Just below a robot's elbow, a 10 mm cable bundle runs up the front of the lower arm and needs a guard against knocks, coolant and oil; it must stay open at both ends, because the cables come from under a sheet cover below and go on into the moving elbow above. The arm's flat front lies there between two side walls, which stand 12 to 15 mm above it and close in from 109 mm apart to 102 mm at their upper ends, and it has four M4 threads, 88 mm apart across and 120 mm apart along the arm, and the sheet cover ends about 22 mm below the lower pair. Between the threads a cable clip stands 17 mm high and up to 22 mm from the middle, and 500 guards a year are wanted.

Rubber takes knocks without denting, and NBR withstands oil, so I mould the guard in one piece: an arched tunnel with a flat flange. The wall is 2.5 mm in the flange and at the crests of the ribs, and 2.2 mm through their sloping sides. Eleven ribs at a pitch of 15 mm, each 4 mm high, stiffen the thin arch across while it can still flex lengthwise.

At its grooves the tunnel is 63 mm wide and 27.5 mm high inside, so the clip has about 10 mm of air above it. It is 165 mm long and starts about 5 mm above the sheet cover. The flange is 98 mm wide, which leaves it just under 2 mm on each side where the arm's side walls are closest, and has four 4.5 mm holes over the threads.

The open ends lean in by 4°. There the mould's halves shut against each other on a slope instead of sliding face on face, so they seal and do not wear.

CAD program (CadQuery, mm):

```python
"""Ribbed guard. z = 0 is the arm's flat front; x runs across it from the middle and y up the arm, whose sheet cover ends near y = 483."""

import math
import cadquery as cq

CLEAR = {3: 3.4, 4: 4.5, 5: 5.5, 6: 6.6, 8: 9, 10: 11, 12: 13.5, 16: 17.5}


def polar(r, angle, about=(0, 0)):
    return about[0] + r * math.cos(math.radians(angle)), about[1] + r * math.sin(math.radians(angle))


def lean(height, angle):
    return height * math.tan(math.radians(angle))


CHEEK_R = 122
FRONT_TOP = (88, 492)
GUARD_HALF, GUARD_RIBS, GUARD_PITCH, GUARD_WALL = 38, 11, 15, 2.5
GUARD_RAKE = 4  # its open ends lean in, so that the mould's halves shut on a slope there

FRONT_LENGTH = math.sqrt(math.hypot(*FRONT_TOP) ** 2 - CHEEK_R ** 2)
GUARD_SCREWS = [(side * (GUARD_HALF + 6), along) for side in (1, -1) for along in (505, 625)]  # x, y of the arm's threads


def arch(y, grow):
    """The tunnel's outline square to y, standing on z = 0."""
    half, top, r = GUARD_HALF + grow, 34 + grow, 14 + grow
    x, z = half - r, top - r
    return (
        cq.Workplane("XZ", origin=(0, y, 0))
        .moveTo(half, 0)
        .lineTo(half, z)
        .threePointArc(polar(r, 45, (x, z)), (x, top))
        .lineTo(-x, top)
        .threePointArc(polar(r, 135, (-x, z)), (-half, z))
        .lineTo(-half, 0)
        .close()
        .val()
    )


def guard_form(inset):
    """A ribbed tunnel that starts 5 mm above the sheet cover: its outside (inset 0) or its inside."""
    start, length, top = FRONT_LENGTH + 3, GUARD_RIBS * GUARD_PITCH, 40
    layers = [arch(start + k * GUARD_PITCH / 2, (0 if k % 2 else -4) - inset) for k in range(2 * GUARD_RIBS + 1)]
    side = (
        cq.Workplane("YZ")
        .polyline([
            (start, 0),
            (start + length, 0),
            (start + length - lean(top, GUARD_RAKE), top),
            (start + lean(top, GUARD_RAKE), top),
        ])
        .close()
        .extrude(2 * GUARD_HALF, both=True)
    )
    return cq.Workplane(obj=cq.Solid.makeLoft(layers, True)).intersect(side)


def make_ribbed_guard():
    flange = (
        cq.Workplane("XY", origin=(0, 565, 0))
        .rect(2 * GUARD_HALF + 22, 140)
        .extrude(GUARD_WALL)
        .edges("|Z")
        .fillet(4)
        .faces(">Z")
        .workplane(origin=(0, 0, 0))
        .pushPoints(GUARD_SCREWS)
        .hole(CLEAR[4])
    )
    return guard_form(0).union(flange).cut(guard_form(GUARD_WALL))


result = make_ribbed_guard()
```
